A servo motor's rotor core, 35 mm long, is stacked from these sheets and presses on a 42.00 mm shaft seat with a 12 mm wide key whose top stands 24 mm from the axis. It carries two rings of ten flat-backed magnets, 26 mm wide and 4.9 mm high at the crown, one ring turned 3° from the other, under a 0.3 mm band that must stay within 98.5 mm across. Torque reverses at up to 28.65 N m, the core's inertia may not pass 12.5 kg cm², and 400,000 sheets are wanted each year.

The two magnet rings differ by 3°, so I set the keyway 1.5° off the poles. Half the sheets go on turned over, and one progressive die in 0.35 mm electrical steel serves both rings.

Ten flats stand 44 mm from the axis: 44 + 4.9 + 0.3 gives a radius of 49.2 mm, or 98.4 mm across. Nibs 0.8 mm high between the flats place each magnet with 0.15 mm a side.

The bore is 41.94 mm, a press fit, so reversals don't hammer the key. The keyway clears the key's top by 0.3 mm.

A core without holes would come to about 16 kg cm². One 14 mm hole under each pole, on a 34.5 mm radius, takes out 5 and leaves about 11. Each hole lies below the middle of its magnet, where the flux parts to both sides, and 7.3 mm of steel remains between holes.

The model, in CadQuery:

```python
"""Rotor sheet."""

import math
import cadquery as cq

SHEET_T, SHEETS = 0.35, 100
CORE_AT, CORE_L = 32, SHEETS * SHEET_T
POLES, STAGGER = 10, 3
ROTOR_FLAT, ROTOR_NIB = 44, 0.8
MAGNET_W = 26
ROTOR_HOLE, ROTOR_HOLE_R = 14, 34.5  # one under each pole, against inertia
CORE_SEAT_D = 42
CORE_KEY = (12, 8, 32, 5, CORE_AT + CORE_L / 2)
HUB_KEYWAY = 3.3


def polar(radius, angle):
    return (radius * math.cos(math.radians(angle)), radius * math.sin(math.radians(angle)))


POLE_ANGLES = [STAGGER / 2 + 360 * k / POLES for k in range(POLES)]  # from the keyway, so a sheet turned over gives the stagger
ROTOR_BORE = CORE_SEAT_D - 0.06  # tight, so that reversals don't hammer the key


def rotor_corners():
    """Ten flats for the magnets, with a nib between each two."""
    edge = MAGNET_W / 2 + 0.15
    seat = [(edge, ROTOR_FLAT + ROTOR_NIB), (edge, ROTOR_FLAT), (-edge, ROTOR_FLAT), (-edge, ROTOR_FLAT + ROTOR_NIB)]
    return [polar(math.hypot(x, y), angle + math.degrees(math.atan2(y, x))) for angle in POLE_ANGLES for x, y in seat]


keyway_top = CORE_SEAT_D / 2 + HUB_KEYWAY
result = (
    cq.Workplane("XY")
    .polyline(rotor_corners())
    .close()
    .extrude(SHEET_T)
    .moveTo(0, 0)
    .circle(ROTOR_BORE / 2)
    .cutThruAll()
    .moveTo(0, keyway_top / 2)
    .rect(CORE_KEY[0] + 0.04, keyway_top)
    .cutThruAll()
    .polarArray(ROTOR_HOLE_R, 90 + POLE_ANGLES[0], 360, POLES)
    .circle(ROTOR_HOLE / 2)
    .cutThruAll()
)
```
